A 23 kg drone lands on gravel on four legs, and we need what goes between leg and ground: 80 a year.

Each leg is a square tube, 25 mm outside and 21 mm inside, that leans 28° from upright. Its axis meets the ground at the datum. The tube's end is cut level, 16 mm above the ground. Two M3 bolts cross it level and square to the lean, 36 and 57 mm up the axis. The tube has lightening holes, so rain gets inside and has to run out again.

A hard landing presses with 337 N. The drone also stands on a trolley, which leaves 90 mm round the datum before its edge.

A round pad with a square plug leaning out of it at 28° is awkward to machine and, at 80 a year, not worth a mould. Printed from PA12 powder it is one piece.

The pad is 68 mm across and 16 mm high, with a curved flank down to a 24 mm flat sole. On a hard floor the sole sees 337/452 = 0.75 MPa; in loose gravel the foot sinks until the wider flank bears.

The tube stands on the pad's flat top, so the landing load goes straight into the pad and the bolts only hold the foot on. The plug is 20.6 mm square, 0.2 mm clear on each side, with a chamfered end to find the tube.

A 14 mm bore leaves 3.3 mm walls in the plug. Water runs down it and out through a 5 mm cross hole; a few drops stay below.

CAD program (FreeCAD, mm):

```python
"""Foot."""

import FreeCAD as App
import Part
from FreeCAD import Vector

M3_HOLE = 3.4

RAIL = 25
LEG_WALL = 2
PLUG_PLAY = 0.4  # of a printed plug in its tube
SPLAY = 28
FOOT_D, FOOT_H, FOOT_SOLE, FOOT_PLUG_TOP, FOOT_BOLTS = 68, 16, 24, 68, (36, 57)
FOOT_PLUG_W, FOOT_BORE = RAIL - 2 * LEG_WALL - PLUG_PLAY, 14

slant = App.Placement(Vector(0, 0, 0), App.Rotation(Vector(0, 1, 0), -SPLAY))

sole_edge = Vector(FOOT_SOLE / 2, 0, 0)
rim_edge = Vector(FOOT_D / 2, 0, FOOT_H - 3)
outline = Part.makePolygon([sole_edge, Vector(0, 0, 0), Vector(0, 0, FOOT_H), Vector(FOOT_D / 2, 0, FOOT_H), rim_edge])
flank = Part.BSplineCurve()
flank.interpolate(Points=[rim_edge, sole_edge], InitialTangent=Vector(-0.3, 0, -1), FinalTangent=Vector(-1, 0, 0))
profile = Part.Face(Part.Wire(outline.Edges + [flank.toShape()]))
foot = profile.revolve(Vector(0, 0, 0), Vector(0, 0, 1), 360)

plug = Part.makeBox(FOOT_PLUG_W, FOOT_PLUG_W, FOOT_PLUG_TOP - 11, Vector(-FOOT_PLUG_W / 2, -FOOT_PLUG_W / 2, 11))
plug = plug.makeChamfer(1, [e for e in plug.Edges if e.CenterOfMass.z > FOOT_PLUG_TOP - 0.1])
foot = foot.fuse(plug.transformed(slant.toMatrix())).removeSplitter()

holes = [
    Part.makeCylinder(M3_HOLE / 2, 2 * RAIL, slant.multVec(Vector(0, -RAIL, t)), Vector(0, 1, 0))
    for t in FOOT_BOLTS
]
holes.append(Part.makeCylinder(5 / 2, 2 * FOOT_D, Vector(0, -FOOT_D, FOOT_H - 5.5), Vector(0, 1, 0)))
foot = foot.cut(holes)
bore = Part.makeCylinder(FOOT_BORE / 2, FOOT_PLUG_TOP - 10, Vector(0, 0, 10))
foot = foot.cut(bore.transformed(slant.toMatrix()))  # drains through the cross hole

result = foot.removeSplitter()
Part.show(result)
```
